Each of a machine's two doors is held shut by a cam on its quarter-turn lock. One design serves both.

- The lock's spindle ends in an 8 mm square, 5 mm long, with an M5 thread in its end. Behind the square is a round shoulder of 14 mm.
- The cam bears on an edge whose near side is 52 mm from the spindle's axis. On one door the edge is a sheet 1.5 mm thick, on the other a wide panel.
- On the first door it climbs a ramp, 2 mm high over 26 mm, as it turns, and draws the door in.
- A 300 N pull at the door's handle must not bend it.
- 240 are needed a year.

The pull bends the cam across its thickness, and the weakest place is beside the square hole. I make the cam 24 mm wide and 5 mm thick, as thick as the square is long. At the hole 24 − 8.2 = 15.8 mm are left, with a section modulus of 15.8 x 5² / 6 = 66 mm³.

The load acts about 53 mm from the axis, or 49 mm from the hole's edge. The stress is 300 x 48.7 / 66 = 222 MPa. S235 would have almost nothing in hand, so I take S355.

The cam reaches 62 mm from the axis. It covers the thin edge and 8.5 mm beyond it, so play in the door doesn't let it slip off. The 8.2 mm square fits the spindle with 0.2 mm of play.

The outline is laser-cut with 8 mm corners. Tumbling takes the burr off before it rubs on the ramp, and zinc keeps off rust.

CAD program (build123d, mm):

```python
"""Latch cam."""

from functools import cache
from build123d import *

BLOCK = 5
CUT = Mode.SUBTRACT
ORIGIN = [(0, 0)]


def pad(size, z0, z1, at=ORIGIN, r=0, plane=Plane.XY, mode=Mode.ADD):
    """A rectangle with corners of radius r, between two levels of a plane."""
    with BuildSketch(plane.offset(min(z0, z1))) as outline:
        with Locations(*at):
            RectangleRounded(*size, r) if r else Rectangle(*size)
    extrude(outline.sketch, abs(z1 - z0), dir=plane.z_dir, mode=mode)


def pocket(size, z0, z1, at=ORIGIN, r=0, plane=Plane.XY):
    pad(size, z0, z1, at, r, plane, CUT)


@cache
def make_latch_cam():
    with BuildPart() as cam:
        pad((74, 24), 0, BLOCK, [(-25, 0)], r=8)
        pocket((8.2, 8.2), 0, BLOCK)
    return cam.part


result = make_latch_cam()
```
